The oil tank of a towed weeder is a box of 2 mm sheet, 481 mm long and 300 mm wide outside, and this part closes its top and carries a 19 kg motor pump and a return filter. From the tank's rear edge and centreline, the pump stands 177 mm ahead on the centreline, with a 149 mm spigot, a 280 mm flange and four M8 screws on a 250 mm circle, at 45 degrees to the centreline; the filter stands 417 mm ahead and 70 mm to the right, with a 64 mm body and two M8 screws 110 mm apart across the tank. Both must seal against hydraulic oil on rough ground; 40 are needed a year.

Sheet as thin as the tank's walls would dish under the pump and hold no thread. At 6 mm the lid stays flat under the flanges and takes the M8 threads directly, so no nuts are needed inside a closed tank.

It is one flat S235 plate, laser-cut with every hole in a single setting, which keeps each screw circle true to its opening; the six screw holes are then tapped. The openings are 150 and 66 mm, 1 and 2 mm wider than what passes through them, and 142 mm of plate remain between them.

The outline matches the box, 481 by 300 mm with 4 mm corners, and is welded on all round. The pump opening is then the way in for cleaning. Sealant under the flanges keeps the oil in, together with threadlocker on the six screws, whose holes go right through into the tank.

The model, in CadQuery:

```python
"""Oil lid. X points forward and Y left; the tank's rear edge is at x = -1637, its centreline at y = 0 and the lid's underside at z = 0."""

import cadquery as cq

OIL_X = (-1635, -1158)
OIL_HALF = 150
OIL_LID_T = 6
PUMP_AT = (-1460, 0)
PUMP_PCD = 250
RETURN_AT = (-1220, -70)

result = (
    cq.Workplane("XY")
    .center((OIL_X[0] + OIL_X[1]) / 2, 0)
    .rect(OIL_X[1] - OIL_X[0] + 4, 2 * OIL_HALF)
    .extrude(OIL_LID_T)
    .edges("|Z")
    .fillet(4)
    # Pump opening and its bolts
    .faces(">Z")
    .workplane(origin=(*PUMP_AT, 0))
    .hole(150)
    .faces(">Z")
    .workplane(origin=(*PUMP_AT, 0))
    .polarArray(PUMP_PCD / 2, 45, 360, 4)
    .hole(8)
    # Return opening and its bolts
    .faces(">Z")
    .workplane(origin=(*RETURN_AT, 0))
    .hole(66)
    .faces(">Z")
    .workplane(origin=(*RETURN_AT, 0))
    .rarray(1, 110, 1, 2)
    .hole(8)
)
```
